A camera gimbal's yaw axis works over 320° each way from its middle and must stop dead at 330°, although the only fixed stop is a 1.5 mm pin at 14.5 mm radius. The motor's rotor has an aluminium 6061-T6 lug 14° wide, from 15.5 to 16.4 mm radius and up to z = 9.1, which passes outside the pin and is centred on it at yaw 0; a loose part has to carry the stop between the two. It can run round a fixed step of 24.7 mm diameter that starts at z = 8.7, between a plastic seat at z = 7.8 and a metal face at z = 9.6, with the pin reaching down to z = 7.6, a wall at 16.8 mm radius and magnets just below; the motor can push with 0.14 N m, and 1,500 a year are wanted.

A flat ring with one outward tab does this: the lug pushes the tab round until it meets the pin. The tab's width sets the travel. Half the lug takes 7° and half the pin 3°, so 360 - 330 - 7 - 3 leaves a tab of 20°.

The ring is 1.5 mm thick in a 1.8 mm gap, so it floats with 0.3 mm of play and still meets the pin over its whole thickness. Its 24.9 mm bore runs 0.1 mm clear of the step, which it still laps by 0.6 mm when the ring lies on the seat, and its 27.1 mm outside passes 0.2 mm inside the pin. The tab reaches 16.3 mm radius, which catches the lug over nearly 0.8 mm and clears the wall by 0.5 mm.

Held against the pin at 0.14 N m, the lug presses with about 9 N on 1 mm², which is little. A blow is another matter: over only 90° that torque puts 0.14 x 1.57 = 0.22 J into the turning gimbal, and to stop it within 0.1 mm takes 2,200 N on average, while 1 mm² of the lug yields at about 280 N. So this stop doesn't bear a runaway motor: the controller must bring yaw to rest by 320°, and the speed that lug, tab and pin do bear is still to be tested with the full payload. The magnets decide the material: 304 stainless is hardly drawn to them. A flat outline is laser-cut, then tumbled so that it slides freely.

The part in build123d (millimetres):

```python
"""Yaw stop ring. Runs on the fixed step, between the plastic seat and the metal face. The rotor's lug takes it round to the pin, so that yaw stops after nearly two turns. Its underside is drawn on z = 0, which is z = 7.8 in the brief when it lies on the seat"""

from math import cos, degrees, radians, sin
from build123d import *

YAW_STOP = 330
CARRIER_STEP_D = 24.7
PIN_D = 1.5
PIN_R, YAW_PIN_R = 15.4, 14.5  # the yaw rotor's lug passes outside its pin
YAW_LUG_ARC = 14
PIN_HALF_ARC, YAW_PIN_HALF_ARC = (degrees(PIN_D / 2 / r) for r in (PIN_R, YAW_PIN_R))  # half of the angle that a pin takes up
STOP_RING_BORE, STOP_RING_D, STOP_RING_TAB_D, STOP_RING_T = CARRIER_STEP_D + 0.2, 27.1, 32.6, 1.5
STOP_TAB_ARC = 360 - YAW_STOP - YAW_LUG_ARC / 2 - YAW_PIN_HALF_ARC


def polar(r, angle):
    return r * cos(radians(angle)), r * sin(radians(angle))


def disc(d, bore=0, at=((0, 0),)):
    with BuildSketch() as sketch:
        with Locations(*at):
            Circle(d / 2)
            if bore:
                Circle(bore / 2, mode=Mode.SUBTRACT)
    return sketch.sketch


def arcs(d, bore, spans):
    """Parts of a ring, each between two angles."""
    with BuildSketch() as sketch:
        for first, last in spans:
            Polygon((0, 0), *[polar(d, first + (last - first) * k / 4) for k in range(5)], align=None)
        Circle(d / 2, mode=Mode.INTERSECT)
        Circle(bore / 2, mode=Mode.SUBTRACT)
    return sketch.sketch


def stop_ring_outline():
    return disc(STOP_RING_D, STOP_RING_BORE) + arcs(STOP_RING_TAB_D, STOP_RING_BORE + 1, [(-STOP_TAB_ARC / 2, STOP_TAB_ARC / 2)])


with BuildPart() as ring:
    extrude(stop_ring_outline(), STOP_RING_T)

result = ring.part
```
